The battery hatch in the top of a quadcopter's body is cut in 0.9 mm plastic skin, too limp to seal against, and this part backs it from below. Measured from the hatch's centre, a 90 x 200 mm battery must pass, its length running front to rear; two M4 lid screws come down at 96 mm left and right, each lifting with up to 17 N; a 4 mm locating peg on the lid drops in at 108 mm on the right; a foam gasket presses with 14 N between radius 120 and 126 mm; and four upright ribs, 1.5 mm thick, end under the rim on the diagonals between radius 118 and 123 mm. The skin is flat out to 127 mm, rain falls on the outside, and the yearly need is 100.

A flat ring bonded under the skin does this, laser-cut from 1.5 mm phenolic laminate, which is light and stiff and needs no finish.

The opening has a radius of 114 mm. The battery's corners lie at √(45² + 100²) = 110 mm, so it passes. The outer radius of 126 mm backs the gasket's full width.

The lid screws fall inside that opening, so a 16 mm wide ear reaches in to each. At its root, 17 N x 18 mm over 16 x 1.5 mm gives 51 MPa without counting the skin's help. The ears' corners have 8 mm radii. Their tips lie 88 mm from the centre and the battery's sides 45 mm, so it passes between them.

Each ear has a 6.4 mm hole for a knurled M4 nut, since a thread cut in laminate this thin would strip. The peg's hole is 4.6 mm, on one side only. Slots of 5.2 x 1.7 mm take the ribs' upper tabs and place the ring while the adhesive sets.

The model, in CadQuery:

```python
"""Rim ring."""

import math
import cadquery as cq

ARM_ANGLES = (45, 135, 225, 315)  # rear right, rear left, front left, front right
HATCH_R = 114  # passes the battery
EAR_R = 8  # round each lid screw
LID_SCREW_X = 96
PEG_X = 108
PEG_HOLE = 4.6
PLATE = 1.5
RIB_T = 1.5
RIM_RING_R = 126
HEAD_TAB = (118, 123)
TAB_PLAY = 0.1
RIB_SLOT = RIB_T + 2 * TAB_PLAY
BROACH = (6.4, 8.7, 2, 1.4)
LID_SCREWS = [(-LID_SCREW_X, 0), (LID_SCREW_X, 0)]


def hatch():
    """The opening under the lid, with an ear for each lid screw."""
    ears = (
        cq.Workplane("XY")
        .pushPoints([(-HATCH_R, 0), (HATCH_R, 0)])
        .slot2D(2 * (HATCH_R - LID_SCREW_X) + 2 * EAR_R, 2 * EAR_R)
        .extrude(PLATE)
    )
    return (
        cq.Workplane("XY")
        .circle(HATCH_R)
        .extrude(PLATE)
        .cut(ears)
        .edges("|Z")
        .filter(lambda e: abs(math.hypot(e.Center().x, e.Center().y) - HATCH_R) < 0.01)
        .fillet(EAR_R)
    )


def hatch_ring(radius, hole, peg_hole):
    return (
        cq.Workplane("XY")
        .circle(radius)
        .extrude(PLATE)
        .cut(hatch())
        .pushPoints(LID_SCREWS)
        .circle(hole / 2)
        .cutBlind(PLATE)
        .pushPoints([(PEG_X, 0)])
        .circle(peg_hole / 2)
        .cutBlind(PLATE)
    )


result = (
    hatch_ring(RIM_RING_R, BROACH[0], PEG_HOLE)
    .polarArray(sum(HEAD_TAB) / 2, ARM_ANGLES[0], 360, 4)
    .rect(HEAD_TAB[1] - HEAD_TAB[0] + 2 * TAB_PLAY, RIB_SLOT)
    .cutBlind(PLATE)
)
```
